Needed: the shaft that carries a toy car's wheel and turns it from a gearbox, 20,000 a year, fitted by hand. Measured outward from the gearbox face, a cross socket (4.8 mm over arms that narrow from 1.88 mm to 1.77 at its floor) reaches back to -5.4; round 4.9 mm holes follow in a plate at 0.15 to 4.05 and two beams at 4.2 to 12 and 12.2 to 20, with 6.2 mm counterbores leaving pockets from 3.25 to 5.0 and from 11.2 to 13.0; the wheel's cross socket runs from 20.4 to 33.2, its arms narrowing from 1.92 mm to 1.65 at its floor, with barbs in its slots whose edges stand 2.0 mm off the axis at 31.0. It carries 0.2 N m from a tread 40 mm off the axis, 4.9 N across at 44.1 and 5 N of thrust either way at the tread, and the wheel must pull off by hand; gate stubs of up to 0.5 mm stay on.

Both sockets are crosses, so the shaft is a cross too: 4.7 mm over arms of 1.86, turning freely in the round holes. It is 38.5 mm long, from the gearbox socket's floor to just short of the wheel socket's.

Thrust needs a shoulder. Of the two pockets, the inner one, 1.75 mm long, lies farther from the outer beam, where the shaft bends most. A collar of 5.9 x 1.2 mm fits there with about 0.3 mm on each side. A flat on its rim takes the gate, so the stub doesn't rub.

In the outer beam, 28 mm from the load, bending gives 4.9 × 28 / 6.9 = 20 MPa, and up to 53 MPa in a jam, with thrust and drive force at the tread. Torsion gives about 23 MPa.

The wheel end is split by a 2.2 mm slot into two tines with necks at 1.95 mm. Each bends in by 0.35 mm to pass a barb, a strain of about 2 %. Acetal stands that again and again and slides well in plastic holes. The mould parts through the tines.

The part in build123d (millimetres):

```python
"""Drive axle."""

from functools import cache
from build123d import *

GATE_ROOM = 0.6  # kept free over a gate, whose vestige stands up to 0.5 proud
PITCH = 8
COLLAR_D = 5.9
AXLE_D, AXLE_ARM = 4.7, 1.86  # the arms are up to 0.09 tight in a cross hole
DRIVE_AXLE_L = 38.5
TINE_L, TINE_W, TINE_GAP, TINE_HEAD, NECK_R, STOP_L = 7.5, 1.6, 2.2, 2.1, 1.95, 1.2  # on the drive axle
INNER_Y = 56
MOTOR_Y = 47.9
SOCKET_DEEP = 5.3
AXLE_MIDDLE = DRIVE_AXLE_L / 2 - SOCKET_DEEP - 0.1
STOP_Z = INNER_Y - PITCH / 2 - MOTOR_Y - AXLE_MIDDLE


def turned(*outline):
    """A solid of revolution about z from (radius, z) corners; a third number rounds that corner."""
    with BuildPart() as part:
        with BuildSketch(Plane.XZ) as profile:
            Polygon(*[corner[:2] for corner in outline], align=None)
            for r, z, radius in (corner for corner in outline if len(corner) > 2):
                fillet(profile.vertices().sort_by_distance((r, z, 0))[0], radius)
        revolve(axis=Axis.Z)
    return part.part


def gate_flat(r):
    """A circle with a flat toward -x, on which the gate lies."""
    with BuildSketch() as sketch:
        Circle(r)
        with Locations((GATE_ROOM - r, 0)):
            Rectangle(r, 2 * r, align=(Align.MAX, Align.CENTER), mode=Mode.SUBTRACT)
    return sketch.sketch


def cross(d, arm):
    with BuildSketch() as sketch:
        Rectangle(2 * d, arm)
        Rectangle(arm, 2 * d)
        Circle(d / 2, mode=Mode.INTERSECT)
    return sketch.sketch


def axle(length):
    """A cross axle along z, about its middle, with chamfered ends."""
    r, end = AXLE_D / 2, length / 2
    with BuildPart() as part:
        with BuildSketch():
            add(cross(2 * AXLE_D, AXLE_ARM))
        extrude(amount=end, both=True)
        add(turned((0, -end), (r - 0.6, -end), (r, 0.6 - end), (r, end - 0.6), (r - 0.6, end), (0, end)), mode=Mode.INTERSECT)
    return part.part


@cache
def make_drive_axle():
    """Its collar, with a flat for the gate, runs between the plate and the inner beam, and takes the wheel's thrust.
    Two necked tines snap behind the barbs in the wheel's socket.
    z = 0 is the shaft's middle, 13.85 outward from the gearbox face; the wheel is toward +z."""
    end, r = DRIVE_AXLE_L / 2, AXLE_D / 2
    neck = end - TINE_HEAD + 0.05
    with BuildPart() as part:
        add(axle(DRIVE_AXLE_L))
        with BuildSketch(Plane.XY.offset(STOP_Z)):
            add(gate_flat(COLLAR_D / 2))
        extrude(amount=STOP_L / 2, both=True)
        with BuildSketch(Plane.XZ):
            with Locations((0, end)):
                SlotOverall(2 * TINE_L, TINE_GAP, rotation=90)
            for way in (1, -1):
                Polygon(*[(way * (r + 0.1), neck + 0.5), (way * NECK_R, neck), (way * NECK_R, neck - 0.6), (way * (r + 0.1), neck - 1.7)][::way], align=None)
        extrude(amount=AXLE_D, both=True, mode=Mode.SUBTRACT)
        with BuildSketch(Plane.YZ):
            for way in (1, -1):
                Polygon(*[(way * TINE_W / 2, end), (way * (AXLE_ARM / 2 + 0.02), end - TINE_L + TINE_GAP / 2), (way * r, end - TINE_L + TINE_GAP / 2), (way * r, end)][::way], align=None)
        extrude(amount=AXLE_D, both=True, mode=Mode.SUBTRACT)
    return part.part


result = make_drive_axle()
```
